One folding blade, please, for a two-blade propeller that turns clockwise seen from above. It goes on a battery spraying drone; 1,200 a year.

The blade pivots 33 mm from the rotor's axis on a fixed steel bush, 10 mm in diameter. Washers of 18 mm diameter bear on its eye above and below, with 8 mm between them. It must swing back by hand for transport, and spin throws it out again. Neighbouring rotor axes are 700 mm apart, and I want at least 50 mm between discs.

The pair lifts 44 N at 3,660 rpm in hover and 97 N at 5,450 rpm at peak. Allow for 2.7 kN of pull on the eye at the motor's limit of 6,500 rpm; that figure is an estimate. Spray, sun and the odd rice stalk are normal.

The discs may be 650 mm at most; a 287 mm blade makes 640 mm and leaves 60 mm between them. A twisted shape in this quantity calls for moulding, and 30% glass in the nylon gives the stiffness.

The eye comes first. The root is 30 mm wide and 5.5 mm thick, with a 17 mm boss that thickens it to 8 mm round a 10.2 mm bore. The net section is about 126 mm², so 2.7 kN gives 21 MPa, and 34 MPa in bearing on the bush. The neck just beyond the root has about 100 mm² and sees 27 MPa.

The chord is widest, 54 mm, about a third of the way out. Pitch falls from 20° there to 7° at the tip, as the air speed rises. Thickness tapers from 5.2 to 1.3 mm, with blunt 1 mm edges that fill in the mould and chip less. The tip lies 15 mm above the eye, so the pull of rotation bends the blade down against its lift.

The part in CadQuery (millimetres):

```python
"""Propeller blade CW."""

import math
import cadquery as cq


def sin(degrees):
    return math.sin(math.radians(degrees))


def cos(degrees):
    return math.cos(math.radians(degrees))


ROOT_R, ROOT_WEB, ROOT_L, BLADE_EDGE = 15, 5.5, 22, 1
ROOT_BOSS, ROOT_T, ROOT_BORE = 17, 8, 10.2  # a boss thickens the eye, which so bears twice the pull of full speed
BLADE_ROWS = [  # from the pivot: station, leading edge y and z, chord, pitch angle, thickness
    (12, 13, 0, 26, 0, 4.6), (24, 14, 0.6, 28, 6, 5.2), (44, 15, 5, 39, 18, 5), (72, 19, 8, 54, 20, 4.4), (110, 19, 8.5, 53, 16, 3.8),
    (155, 17, 9, 45, 13, 3.2), (200, 14, 10.5, 37, 10.5, 2.6), (240, 11, 12.5, 29, 9, 2.1), (270, 7, 14, 20, 8, 1.6), (287, 1, 15, 9, 7, 1.3)]


def chord_point(row, share, hand, lift=0.0):
    x, y, z, chord, angle, _ = row
    return cq.Vector(x, hand * (y - share * chord * cos(angle)), z - share * chord * sin(angle) + lift)


def aerofoil(row, hand):
    """A cambered section with blunt edges."""
    swell = [(0, 0), (0.1, 0.62), (0.3, 1), (0.65, 0.68), (1, 0)]
    back = 0.5 + 0.3 * min(row[4] / 7, 1)  # the share of the thickness that lies above the chord
    upper = [chord_point(row, s, hand, BLADE_EDGE / 2 + t * back * (row[5] - BLADE_EDGE)) for s, t in swell]
    lower = [chord_point(row, s, hand, -BLADE_EDGE / 2 - t * (1 - back) * (row[5] - BLADE_EDGE)) for s, t in swell]
    curve = lambda points: cq.Edge.makeSpline(points, parameters=[s for s, _ in swell])
    return cq.Wire.assembleEdges(
        [curve(upper), cq.Edge.makeLine(upper[-1], lower[-1]), curve(lower), cq.Edge.makeLine(lower[0], upper[0])])


hand = -1

blade = cq.Solid.makeLoft([aerofoil(row, hand) for row in BLADE_ROWS])

result = (
    cq.Workplane("XY")
    .circle(ROOT_R)
    .extrude(ROOT_WEB / 2, both=True)
    .union(cq.Workplane("XY").box(ROOT_L, 2 * ROOT_R, ROOT_WEB, centered=(False, True, True)))
    .union(cq.Workplane("XY").cylinder(ROOT_T, ROOT_BOSS / 2))
    .union(cq.Workplane(obj=blade))
    .cut(cq.Workplane("XY").cylinder(2 * ROOT_T, ROOT_BORE / 2))
)
```
